- This plate closes the top of a forearm drive pack and carries the hand on four posts.
- Datum: plate axis and underside. Five drives at 18, 90, 162, 234 and 306 degrees, x radial, y anticlockwise.
- Each lead screw, at x = 16, runs in a 3 x 7 x 3 bearing let in from above. It pushes up with 120 N through a thrust washer 8 mm across, on the underside.
- Guide rod, 3 mm, at (20.5, -7), entering 3.4 mm from below.
- M4 sheath adjuster at (13, 7.4), pushing down with the same 120 N.
- Five M4 column screws on a 35 mm radius, midway between drives.
- Posts on a 41 mm square, held by M3 countersunk screws from below.
- Central key below: 5.8 x 3.8 mm with round ends, its length along 0 degrees, 2 mm high.
- Cover of 80.5 mm bore, held by radial M3 screws at 90, 210 and 330 degrees, 3 mm up.
- Cables at (-34, 0) from the axis, in a grommet for a 6 mm hole and 1.5 mm panel, laid in sideways.
- Five a year.

Each drive pushes up at its screw and down at its adjuster, 8 mm apart, so the two forces close within the plate. I mill it from 6061-T6, 80 mm across and 6 mm thick. The 3 mm bearing seat leaves 3 mm of metal over the thrust washer. The washer bears between 5 and 8 mm diameter: 120 N on 30 mm² is 4 MPa.

The adjusters get M4 threads through the full 6 mm. The rod holes are reamed blind from below, and the post screws are sunk flush into the underside, clear of the drives.

A 6 x 4 mm slot takes the central key. Three M3 holes, 6 mm deep, are tapped into the rim for the cover. The cable hole is recessed from below to leave a 1.5 mm lip for the grommet, with a 4 mm mouth to the rim.

CAD program (CadQuery, mm):

```python
"""Top plate."""

import math
import cadquery as cq

PITCH = 0.5
EDGE = 0.3  # lead-in chamfer
BOND = 0.02
REAMED, REAMER_ROOM = 0.2, 0.6  # what a reamer takes, and how far the drill goes beyond it


def polar(r, angle):
    return r * math.cos(math.radians(angle)), r * math.sin(math.radians(angle))


SCREW_BEARING = (3, 7, 3)
POST_SQUARE = 41
POSTS = [(x * POST_SQUARE / 2, y * POST_SQUARE / 2) for x in (-1, 1) for y in (-1, 1)]
DECK_D = 80
TOP_PLATE_T = 6
UPPER_COLUMN_L = 54
COLUMN_R = 35
DRIVE_STEP = 72
DRIVE_ANGLES = {"index": 234, "middle": 162, "ring": 306, "little": 90, "thumb": 18}  # the sheaths cross at the wrist, so that each keeps its heading
COLUMNS = [polar(COLUMN_R, a + DRIVE_STEP / 2) for a in DRIVE_ANGLES.values()]
SCREW_R, TENDON_AT, ROD_AT, ROD_D, ROD_L, ROD_SEAT = 16, (13, 7.4), (20.5, -7), 3, 60, 2.6
SWITCH_KEY = (6, 4)
SWITCH_SPIGOT = 2
LOOM_AT, LOOM_MOUTH, GROMMET_RECESS = (-34, 0), 4, 10
GROMMET_HOLE = 6
GROMMET_T = 1.5
DRIVE_COVER_ANGLES = (90, 210, 330)


def each_drive(x, y):
    r, angle = math.hypot(x, y), math.degrees(math.atan2(y, x))
    return [polar(r, angle + a) for a in DRIVE_ANGLES.values()]


def turned_cutters(points, corners):
    """Cutters at the points, each turned from an outline given as (radius, z)."""
    cutter = cq.Workplane("XZ").polyline(corners).close().revolve(360, (0, 0, 0), (0, 1, 0)).val()
    return cq.Workplane("XY").pushPoints(points).eachpoint(lambda loc: cutter.moved(loc))


def rod_seats():
    d, sink = ROD_D + BOND, 3.6
    depth = ROD_L - UPPER_COLUMN_L - ROD_SEAT + 0.1
    r, deep = round(d - REAMED, 1) / 2, depth + REAMER_ROOM
    return turned_cutters(each_drive(*ROD_AT), [
        (0, 0), (sink / 2, 0), (d / 2, (sink - d) / 2), (d / 2, depth),
        (r, depth), (r, deep), (0, deep + 0.6 * r)])


def post_holes():
    d, sink = 3.4, 6.8
    return turned_cutters(POSTS, [
        (0, 0), (sink / 2, 0), (d / 2, (sink - d) / 2), (d / 2, TOP_PLATE_T), (0, TOP_PLATE_T)])


def loom_mouth():
    """Opens the grommet's hole to the rim: the cables are laid in with their plugs on."""
    return (
        cq.Workplane("XY")
        .center(-DECK_D / 2, 0)
        .slot2D(DECK_D + 2 * LOOM_AT[0] + LOOM_MOUTH, LOOM_MOUTH)
        .extrude(TOP_PLATE_T)
    )


plate = (
    cq.Workplane("XY")
    .circle(DECK_D / 2)
    .extrude(TOP_PLATE_T)
    .faces("|Z")
    .edges()
    .chamfer(EDGE)
)

plate = (
    plate.faces(">Z")
    .workplane(origin=(0, 0, TOP_PLATE_T))
    .pushPoints(each_drive(SCREW_R, 0))
    .cskHole(SCREW_BEARING[1] + BOND, 7.6, 90, SCREW_BEARING[2])
    .pushPoints(each_drive(SCREW_R, 0))
    .hole(5)
    .pushPoints(each_drive(*TENDON_AT))
    .hole(4)
    .pushPoints(COLUMNS)
    .hole(4.3)
    .pushPoints([LOOM_AT])
    .hole(GROMMET_HOLE)
)

plate = plate.cut(rod_seats()).cut(post_holes())

grommet_recess = (
    cq.Workplane("XY")
    .center(*LOOM_AT)
    .circle(GROMMET_RECESS / 2)
    .extrude(TOP_PLATE_T - GROMMET_T)
)
plate = plate.cut(grommet_recess)

rim = cq.Workplane("YZ", origin=(DECK_D / 2, 0, TOP_PLATE_T / 2))
rim_tap = rim.circle(3 / 2).extrude(-6).union(rim.circle((3 - PITCH) / 2).extrude(-(6 + 2 * PITCH)))
for a in DRIVE_COVER_ANGLES:
    plate = plate.cut(rim_tap.rotate((0, 0, 0), (0, 0, 1), a))

switch_key = cq.Workplane("XY").slot2D(*SWITCH_KEY).extrude(SWITCH_SPIGOT + EDGE)

result = plate.cut(loom_mouth()).cut(switch_key)
```
